In a door closer's arm, a round head 17.6 mm across turns on a fixed M12 stud, and this piece keeps it from being screwed off the top. Taking the stud's end face as datum, the head's top stays at least 0.6 mm below it in normal use. The stud has an M5 thread 7.5 mm deep, and the screw is a standard M5 x 8 with a hexagon 8 mm across flats. The piece must sit firmly on the stud and leave the head free. It carries load only if somebody turns the loose arm too far before fitting. It is in plain view on indoor doors, within reach of hands. The yearly number is 50,000.

A flat disc does this job, so the cap is pierced and blanked from DC01 sheet in one stroke of a compound die, then tumbled and painted. One stroke also keeps hole and rim concentric.

At 18 mm across it just covers the 17.6 mm head and stops it on its whole rim. The 5.3 mm hole clears the M5 screw. A thickness of 1.9 mm leaves 6.1 mm of the 8 mm screw in the stud's 7.5 mm thread, so the screw clamps the cap before it can reach the bottom. The upper rim is rounded by 0.4 mm for the hand: it is the side that blanking rolls over, and tumbling brings it to size. Tumbling also takes off the burr that the die leaves under the rim and the hole. Underneath, the cap is flat and rests on the stud alone, which keeps the 0.6 mm gap over the head.

CAD program (CadQuery, mm):

```python
"""Elbow cap."""

import cadquery as cq

CAP_D, CAP_T, CAP_HOLE = 18, 1.9, 5.3

result = (
    cq.Workplane("XY")
    .circle(CAP_D / 2)
    .extrude(CAP_T)
    .faces(">Z")
    .edges()
    .fillet(0.4)
    .cut(cq.Workplane("XY").circle(CAP_HOLE / 2).extrude(CAP_T))
)
```
